Design the part that holds a jar's glass lid, hinges it at the back and lets a clasp pull it down at the front. Positions are from the lid's axis and the top face of its lower flange.

- Lid: groove 84 mm across just above the flange, under a 90 mm crown. Flange 97 mm across, its top flat out to radius 45.5 mm.
- Clasp: a 2.4 mm cross bar, centre 53 mm in front and 1.8 mm up, pulls down with 110 N, briefly 180 N. Its legs leave 19.6 mm between them. It must not slide off forward.
- Hinge: two inturned 2.4 mm pins, axis 57 mm behind and 19.3 mm down, tips 5.5 mm and the centres of their legs 12.7 mm each side of the middle. They hold the back down with 107 N.
- Stop: a fixed bar 51.4 mm behind, underside 23.1 mm down, is available to stop the lid at about 120 degrees.
- The part should flex, to absorb variation in the glass.
- Brine splashes, washing at 80 °C. 300,000 a year.

Both pulls must reach the flange all round and have some spring in them. One 2.4 mm stainless spring wire, 1.4310 NS, formed from coil, does both. Its ring fits the 84 mm groove and is open at the back, so it can spread over the lid.

The front is a U-shaped tongue, 17.6 mm wide, 1 mm clear of the clasp's legs on each side. It dips to cradle the bar, and its tip rises again 60.5 mm out, which keeps the bar from sliding off. At 180 N each leg carries 90 N about 8.1 mm beyond the flat of the flange, or roughly 540 MPa.

At the back the legs run out to a knee before dropping to the hinge; the extra wire in bending makes that end softer. Each leg winds into an eye of 2.8 mm bore, shifting 2.6 mm sideways so that the wire passes itself. A short tail on each eye meets the stop bar. The eyes' drop is gauged, since it sets the rear pull.

The program draws the wire free, as it is formed; the sizes above are those on the shut jar. Formed to its shape on the jar it would pull with nothing at either end, where 110 N and 107 N are needed. So the free shape has other bends: 16 degrees less downward at the tongue's root, 9 degrees less downward where the rear legs leave the ring, 6 degrees more at the knees, and 5 degrees more round each side of the ring, so that it clasps the lid. Free, the eyes hang 2.7 mm higher than on the jar.

The part in CadQuery (millimetres):

```python
"""Lid wire, free, as it is formed. The points below are those on the shut jar, from which the free bends are worked out.
Heights are from the jar's foot: the flange's top face is at z = 190.1. The clasp is toward -y."""

from math import acos, atan2, cos, hypot, sin, sqrt, tau
import cadquery as cq

NECK_WIRE_Z = 170.8
LID_GROOVE_R, LID_WIRE_Z = 42, 191.3
WIRE = 2.4
BEND_R = 2.6
ROOT_R = 4
END_BREAK = 0.3
PULL = cq.Vector(0, 0, BEND_R - WIRE)  # a loaded pin lies this far off the centre of its eye
CATCH = cq.Vector(0, -53, 191.9)  # the clasp's cross bar, on the tongue
TONGUE_X, TONGUE_DIP, TONGUE_TIP = 7.6, (CATCH.y, 189.1), (-60.5, 192.7)
TONGUE_ROOT = cq.Vector(TONGUE_X, -48, LID_WIRE_Z)
KNEE = cq.Vector(10.4, 67.5, 188.5)
KNEE_ROOT = cq.Vector(KNEE.x, 47, LID_WIRE_Z)
HINGE = cq.Vector(0, 57, NECK_WIRE_Z)
TAIL_END = cq.Vector(7.8, 7.5, -2.5)  # the tail of each hinge eye comes up under the stop bar, and stops the open lid

# Preload: free, these bends are so many degrees more than on the shut jar
TONGUE_FREE = -16  # the clasp then pulls with 110 N
KNEE_ROOT_FREE, KNEE_FREE = -9, 6  # and the hinge with 107 N
LID_HOOP_FREE = 5  # on each side of the ring, which so clasps the lid


def turn_out(ring, x, side):
    """Draws the bend by which a ring through (r, 0, z) turns outward, at the front (side -1) or the rear (1); gives it and its two ends."""
    y = side * sqrt((ring.x + ROOT_R) ** 2 - (x + ROOT_R) ** 2)
    k = ring.x / (ring.x + ROOT_R)
    inner, outer = cq.Vector((x + ROOT_R) * k, y * k, ring.z), cq.Vector(x, y, ring.z)
    return cq.Edge.makeTangentArc(outer, cq.Vector(0, -side, 0), inner), inner, outer


def eye(before, centre, after, way):
    """Draws an eye round a pin along x, between the legs from two points (way 1 winds from +y to +z); gives it and its two ends."""
    def touch(point, side):
        leg = point - centre
        return atan2(leg.z, leg.y) + side * acos(BEND_R / hypot(leg.y, leg.z))

    start = touch(before, way)
    turn = way * (way * (touch(after, -way) - start) % tau)
    points = []
    for k in range(13):
        angle = start + turn * k / 12
        x = before.x + (after.x - before.x) * k / 12
        points.append(centre + cq.Vector(x, BEND_R * cos(angle), BEND_R * sin(angle)))
    tangents = [(points[0] - before).normalized(), (after - points[-1]).normalized()]
    return cq.Edge.makeSpline(points, tangents=tangents, scale=False), points[0], points[-1]


def swung(point, root, angle):
    """A point turned about a line along x through the root, so many degrees from +y to +z."""
    leg, turn = point - root, tau * angle / 360
    return cq.Vector(point.x, root.y + leg.y * cos(turn) - leg.z * sin(turn), root.z + leg.y * sin(turn) + leg.z * cos(turn))


def tightened(start, end, angle):
    """Draws one side of the ring, bent so many degrees more over the same length of wire; gives it and its new rear end."""
    first, turn = atan2(start.y, start.x), tau * angle / 360
    span = atan2(end.y, end.x) - first
    scale = span / (span + turn)
    radius = hypot(start.x, start.y) * scale
    centre = cq.Vector(start.x * (1 - scale), start.y * (1 - scale), start.z)
    middle, free_end = [centre + cq.Vector(radius * cos(a), radius * sin(a), 0) for a in (first + (span + turn) / 2, first + span + turn)]
    return cq.Edge.makeThreePointArc(free_end, middle, start), free_end


def lid_wire_path():
    ring = cq.Vector(LID_GROOVE_R + WIRE / 2, 0, LID_WIRE_Z)
    front_bend, start, front = turn_out(ring, TONGUE_X, -1)
    rear_bend, end, rear = turn_out(ring, KNEE.x, 1)
    hoop, free_end = tightened(start, end, LID_HOOP_FREE)

    loaded = [KNEE, HINGE + PULL, HINGE + TAIL_END]
    knee, centre, tail = [swung(swung(point, KNEE, -KNEE_FREE), KNEE_ROOT, -KNEE_ROOT_FREE) for point in loaded]
    hinge_eye, outer, inner = eye(knee, centre, tail, -1)
    # Free, the rear legs rise only 1 degree from the ring, so that bend is one long arc
    root = KNEE_ROOT + (knee - KNEE_ROOT).normalized() * (KNEE_ROOT - rear).Length
    root_bend = cq.Edge.makeTangentArc(rear, cq.Vector(0, 1, 0), root)
    leg = cq.Wire.makePolygon([outer, knee, root]).fillet(BEND_R)
    back = [cq.Edge.makeLine(tail, inner), hinge_eye, *leg.Edges(), root_bend, rear_bend]
    # The tighter ring carries the whole rear leg inward
    side = [edge.rotate(end, end + cq.Vector(0, 0, 1), LID_HOOP_FREE).translate(free_end - end) for edge in back]
    side += [hoop, front_bend]

    points = [front, TONGUE_ROOT]
    points += [swung(cq.Vector(TONGUE_X, *place), TONGUE_ROOT, TONGUE_FREE) for place in (TONGUE_DIP, TONGUE_TIP)]
    points += [cq.Vector(-p.x, p.y, p.z) for p in reversed(points)]
    tongue = cq.Wire.makePolygon(points).fillet(BEND_R)

    other_side = [edge.mirror("YZ") for edge in reversed(side)]
    return cq.Wire.assembleEdges([*side, *tongue.Edges(), *other_side])


path = lid_wire_path()

result = (
    cq.Workplane(cq.Plane(origin=path.startPoint(), normal=path.tangentAt(0)))
    .circle(WIRE / 2)
    .sweep(path, transition="transformed")
    .faces("%PLANE")
    .edges()
    .chamfer(END_BREAK)
)
```
